- Small lug that joins a splash cover to the ribs of a levelling head. Each of eight 6 mm steel ribs gets two.
- Place A: flat on the cover's front, its top edge against the rib's lower end.
- Place B: flat on the cover's top, one edge against the rib's flank.
- The cover has an M6 nut at each lug. The bolt's head is 10 mm across flats and needs a socket.
- Load: about 145 N each, in any direction, from the cover and the concrete stuck to it, bumps included.
- Vibration, wet concrete and washing.
- Quantity: 960 a year.

At 960 a year, two different lugs would soon get mixed up, so one shape serves both places. It is laser cut from 6 mm S355, the ribs' thickness, and can be nested in the same sheet's gaps.

It measures 22 x 26 mm. The 6.6 mm hole lies 3 mm off the middle of the long side. In place A that puts it 16 mm from the welded top edge, so the socket clears the rib's end and its weld. In place B the hole is 11 mm from the rib's flank; a slim socket on the bolt's head reaches about 7.5 mm, which leaves 3.5 mm for the weld.

The joint in place A is the weakest, since only the rib's 6 mm width meets the tab there. A diagonal pull strains this 6 x 6 mm section most, at its corners: √2 x 145 N x 16 mm / (6 x 6² / 6) = 91 MPa, which S355 carries easily. The corners have 5 mm radii, so that gloves and hoses don't catch.

The part in FreeCAD (millimetres):

```python
"""Rib tab."""

import FreeCAD as App
import Part
from FreeCAD import Vector

M4 = 4
M5 = 5
M6 = 6
M8 = 8
M10 = 10
M12 = 12
M16 = 16
CLEAR = {M4: 4.5, M5: 5.5, M6: 6.6, M8: 9, M10: 11, M12: 13.5, M16: 17.5}
RIB_T = 6
TAB = 26

part = Part.makeBox(RIB_T, TAB - 4, TAB, Vector(-RIB_T / 2, -(TAB - 4) / 2, -TAB / 2))
corners = [e for e in part.Edges if e.BoundBox.XLength > RIB_T / 2]
part = part.makeFillet(5, corners)

hole = Part.makeCylinder(CLEAR[M6] / 2, RIB_T + 2, Vector(-RIB_T / 2 - 1, 0, -3), Vector(1, 0, 0))

result = part.cut(hole)
Part.show(result)
```
